- Plain bearing for a servo's plastic output shaft, used in two places. One design for both is wanted. z from the case's underside.
- Upper place: fixed in a ribbed plastic seat of 7.92 mm, against a shoulder at z 33.3. A 5.96 mm journal turns inside it, and the shaft's collar ends at z 30.95.
- Lower place: fixed on a ribbed plastic spigot of 6.08 mm, standing on a face at z 23.0. A wheel bored 8.04 mm turns round it, and the bore's ceiling is at z 25.3.
- Side load up to about 100 N at either place, in a stall.
- Slow swings of 90° each way, greased.
- Two per servo, 400,000 a year.

One place needs a running bore and the other a running outside. A plain ring, 6.0 mm inside and 8.0 mm outside, serves both: 0.04 mm of running play on either face, and 0.08 mm of press on the ribs at the other.

The length is 2.2 mm. That leaves 0.1 mm at the lower ceiling and 0.15 mm at the upper collar. The pressure at 100 N is 100 / (6 × 2.2) = 7.6 MPa, modest for greased brass at this speed.

I turn it from brass tube, boring, turning and parting in one holding, so both faces are true to each other. That matters because either may be the running one. One end has 0.15 mm chamfers inside and out, which lead it into the seat or onto the spigot.

The model, in FreeCAD:

```python
"""Output bush. Here z = 0 is its plain end, not the case's underside.

In the upper place the plain end lies at z 31.1 in the case, chamfers up.
In the lower place the ring is turned over, chamfers down on the face at z 23.0.
"""

import FreeCAD as App
import Part
from FreeCAD import Vector

BUSH_BORE = 6.0
BUSH_D = 8.0
BUSH_L = 2.2
BUSH_EDGE = 0.15


def rings(part, z):
    """The whole circles among a part's edges at that height."""
    return [e for e in part.Edges
            if isinstance(e.Curve, Part.Circle) and e.isClosed() and abs(e.CenterOfMass.z - z) < 0.01]


bush = Part.makeCylinder(BUSH_D / 2, BUSH_L).cut(Part.makeCylinder(BUSH_BORE / 2, BUSH_L))
bush = bush.makeChamfer(BUSH_EDGE, rings(bush, BUSH_L))

result = bush
Part.show(result)
```
